- Job: passes a wrist gearmotor's torque to a parallel drive shaft in a robot's forearm.
- Gearmotor shaft: 14 mm, with a 5 mm key standing 2 mm proud and 20 mm long.
- Clamped between a 20 mm spacer and an 18 mm end washer, 25 mm apart; z = 0 at one of them.
- Mating gear: 28 teeth, module 1.5, 20°, 43.5 mm away, at z = 0.5 to 12.
- Another gear, 45 mm across, turns 45.6 mm away at z = 13 to 24.5.
- Pocket: 51 mm across. The gear must also pass a 50 mm hole with its motor.
- Torque: 40 N m at peak, both ways, in grease.
- Quantity: 1200 a year.

At 43.5 mm and module 1.5 the pair has 58 teeth, so this gear has 30. It is 48 mm across the tips and passes the 50 mm hole.

The other gear would touch teeth that ran the full length: 24 + 22.5 = 46.5 mm is more than the 45.6 mm between centres. The teeth therefore end at z = 12, and a 24 mm hub fills the rest of the clamped length. The hub also lets the whole key carry. At 40 N m the key presses with 40/0.007 = 5.7 kN, or about 190 MPa over its 15 mm straight part.

The blank is turned from 42CrMo4, then broached and hobbed. The teeth are hardened for 1.8 kN of tooth force, and the bore is ground. A short 23 mm nose keeps the tooth faces 0.5 mm off the end plane.

CAD program (build123d, mm):

```python
"""Motor gear."""

import math
from types import SimpleNamespace as Sizes
from build123d import *

KEY = {10: (3, 1.2), 14: (5, 2), 17: (5, 2), 24: (8, 3), 32: (10, 3)}  # DIN 6885: width, height above the shaft
BACKLASH = 0.12
WRIST_MOTOR = Sizes(frame=60, diagonal=80, pilot=50, pcd=70, m=5, flange=8, gearbox=52, stack=84, brake=30, cap=22, cap_d=54, shaft=14, reach=39, shoulder=5, end=5, sockets=(16, 12))
SPUR = Sizes(module=1.5, ring=96, pinion=18, shaft_gear=28, motor_gear=30, gearbox=8, spread=25, first=141, step=22, width=14, motor_ways=(124, 171, 206), backlash=0.05)
SHAFT = Sizes(d=17, body=20, tube=22, bore=16, spigot=24, collar=10, pin=5, pin_length=22, gear=(12, 13, 24), hub=27, nose=23, end_float=1.5, tail=9, end_play=0.4)


def sin(degrees):
    return math.sin(math.radians(degrees))


def cos(degrees):
    return math.cos(math.radians(degrees))


def tan(degrees):
    return math.tan(math.radians(degrees))


def polar(radius, degrees):
    return radius * cos(degrees), radius * sin(degrees)


UP = (0, 0, 1)


def chamfered(profile):
    """A closed (r, z) profile in which a third number chamfers that corner."""
    points = []
    for k, corner in enumerate(profile):
        if len(corner) == 2:
            points.append(corner)
            continue
        for other in (profile[k - 1], profile[(k + 1) % len(profile)]):
            share = corner[2] / math.dist(corner[:2], other[:2])
            points.append((corner[0] + (other[0] - corner[0]) * share, corner[1] + (other[1] - corner[1]) * share))
    return points


def outline(*corners):
    """A polygon in which a third number rounds that corner."""
    area = sum(a[0] * b[1] - b[0] * a[1] for a, b in zip(corners, corners[1:] + corners[:1]))
    with BuildSketch() as sketch:
        Polygon(*[c[:2] for c in (corners if area > 0 else corners[::-1])], align=None)
        for x, y, radius in (c for c in corners if len(c) == 3):
            fillet(sketch.vertices().sort_by_distance((x, y, 0))[0], radius)
    return sketch.sketch


def half_section(profile):
    return Plane.XZ * outline(*chamfered(profile))


def panel(x0, x1, y0, y1, radius=0):
    return outline(*[(x, y, radius) if radius else (x, y) for x, y in ((x0, y0), (x1, y0), (x1, y1), (x0, y1))])


def level(z):
    return Plane.XY.offset(z)


def half_tooth(radius, module, teeth, backlash):
    """Half the angle, in degrees, that a 20 degree involute tooth takes at that radius."""
    pitch = module * teeth / 2
    pressure = math.acos(min(1, pitch * cos(20) / radius))
    return math.degrees((math.pi * module / 2 - backlash) / (2 * pitch) + tan(20) - math.radians(20) - math.tan(pressure) + pressure)


def tip_radius(module, teeth):
    return module * (teeth / 2 + 1)


def tooth_gaps(module, teeth, backlash):
    """The gaps of a spur gear that has a tooth on +x."""
    tip = tip_radius(module, teeth) + 0.1
    root = module * (teeth / 2 - 1.25)
    low = max(root, module * teeth / 2 * cos(20))
    low = low if low > root + 0.2 else root
    flank = [(r, half_tooth(r, module, teeth, backlash)) for r in (low, (low + tip) / 2, tip)]
    step = 360 / teeth
    with BuildSketch() as gap:
        with BuildLine():
            ThreePointArc(*[polar(r, a) for r, a in flank])
            ThreePointArc(*[polar(r, step - a) for r, a in flank])
            Polyline(polar(*flank[2]), polar(tip + 1, step / 2), polar(tip, step - flank[2][1]))
            ThreePointArc(polar(root, flank[0][1]), polar(root, step / 2), polar(root, step - flank[0][1]))
            for a in (flank[0][1], step - flank[0][1]) if low > root else ():
                Line(polar(root, a), polar(low, a))
        make_face()
    return Sketch([Rot(0, 0, step * k) * gap.face() for k in range(teeth)])


def cut_teeth(module, teeth, z0, z1, backlash=BACKLASH):
    extrude(level(z0) * tooth_gaps(module, teeth, backlash), z1 - z0, dir=UP, mode=Mode.SUBTRACT)


def keyway_top(shaft):
    return shaft / 2 + KEY[shaft][1] + 0.3


def cut_keyway(shaft, z0, z1):
    extrude(level(z0) * panel(0, keyway_top(shaft), -KEY[shaft][0] / 2, KEY[shaft][0] / 2), z1 - z0, mode=Mode.SUBTRACT)


GEAR_LENGTH = SHAFT.gear[0] + SHAFT.gear[1]


def transfer_profile(teeth, bore, hub):
    tip, nose = tip_radius(SPUR.module, teeth), SHAFT.nose / 2
    return [(bore / 2, 0, 0.3), (nose, 0), (nose, 0.5), (tip, 0.5, 0.6), (tip, SHAFT.gear[0], 0.6), (hub / 2, SHAFT.gear[0]), (hub / 2, GEAR_LENGTH, hub / 2 - nose), (bore / 2, GEAR_LENGTH, 0.3)]


MOTOR_GEAR = transfer_profile(SPUR.motor_gear, WRIST_MOTOR.shaft, SHAFT.gear[2])
profile = MOTOR_GEAR
teeth = SPUR.motor_gear
bore = WRIST_MOTOR.shaft
length = GEAR_LENGTH

with BuildPart() as gear:
    revolve(half_section(profile), Axis.Z)
    cut_teeth(SPUR.module, teeth, 0, length, SPUR.backlash)
    cut_keyway(bore, 0, length)

result = gear.part
```
